Design the drive-end half of a vacuum capacitor's insulating wall; 500 a year are needed. Its small end, the datum, fuses to a borosilicate ring 56.4 mm inside and 62 mm outside, which holds an earthed copper cap. At 21 mm it fuses to the other half, 76.5 mm outside and 72.5 mm inside. That joint is made last, with the ends turning in a lathe and the electrodes already in place. A set of electrodes 56 mm across enters through the large end. The body is pumped out through this half and then closed for good; whatever remains of that connection must stay within 47.5 mm of the axis. The wall bears 1 bar from outside, a 350 °C bake and cabinet air from -40 to +80 °C.

It must insulate, hold vacuum and fuse to a borosilicate ring, so it is borosilicate 3.3, worked from 75 mm tube on a glass lathe.

The shape is a shoulder that widens from the ring to about 77 mm, then narrows slightly to the seam. The shoulder is rounded at 16 mm outside and 14 mm inside, which keeps the wall near 2 mm and avoids a corner that would gather stress. Under 1 bar, the hoop stress is 0.1 × 38.6 / 2 = 2 MPa, in compression, which glass bears easily. The seam lies 21 mm from the ring, so its flame stays away from the copper seal.

The pump connection is a 9 mm side tube with a 5 mm bore, 13 mm from the small end. It is melted shut after pumping, and the tip that remains reaches 46.5 mm from the axis.

CAD program (CadQuery, mm):

```python
"""Drive envelope."""

import cadquery as cq

DRIVE_RIM_D = 58
BEAD_OUT = 2
BEAD_IN = 0.8
GLASS_D, GLASS_T = 78, 2
GLASS_KNEE, GLASS_ROUND = 7, 16  # the shoulder at the drive end
SEAM_D, SEAM_AT = 76.5, 21  # where the envelope's halves are fused
SEAM_OUTER, SEAM_INNER = (SEAM_D / 2, SEAM_AT), (SEAM_D / 2 - GLASS_T, SEAM_AT)
DRIVE_OUTER = [(DRIVE_RIM_D / 2 + BEAD_OUT + 0.5, 0), (GLASS_D / 2, GLASS_KNEE), SEAM_OUTER]
DRIVE_INNER = [(DRIVE_RIM_D / 2 - BEAD_IN, 0), (GLASS_D / 2 - GLASS_T, GLASS_KNEE + 1), SEAM_INNER]
TIP_AT, TIP_ROOT = 13, 35.5
TIP_OUTER = [(4.5, 0), (4.5, 3), (2.5, 7), (1.2, 10.5), (0, 11)]
TIP_INNER = [(2.5, -1), (2.5, 3), (0, 7)]


def turned(plane, points):
    """A solid of revolution about the plane's Y from (radius, height) corners."""
    return cq.Workplane(plane).polyline(points).close().revolve(360, (0, 0, 0), (0, 1, 0))


def filled(points, radius):
    """All that lies between a rounded profile and the axis."""
    profile = (
        cq.Sketch()
        .polygon([*points, (0, points[-1][1]), (0, points[0][1]), points[0]])
        .vertices(">X")
        .fillet(radius)
        .reset()
    )
    return cq.Workplane("XZ").placeSketch(profile).revolve(360, (0, 0, 0), (0, 1, 0))


tip = cq.Plane(origin=(TIP_ROOT, 0, TIP_AT), xDir=(0, 0, 1), normal=(0, 1, 0))  # what is left of the pump tube, which stays open until the body is baked and pumped
glass = (
    filled(DRIVE_OUTER, GLASS_ROUND)
    .union(turned(tip, TIP_OUTER + [(0, 0)]))
    .cut(filled(DRIVE_INNER, GLASS_ROUND - GLASS_T))
    .cut(turned(tip, TIP_INNER + [(0, TIP_INNER[0][1])]))
)

result = glass
```
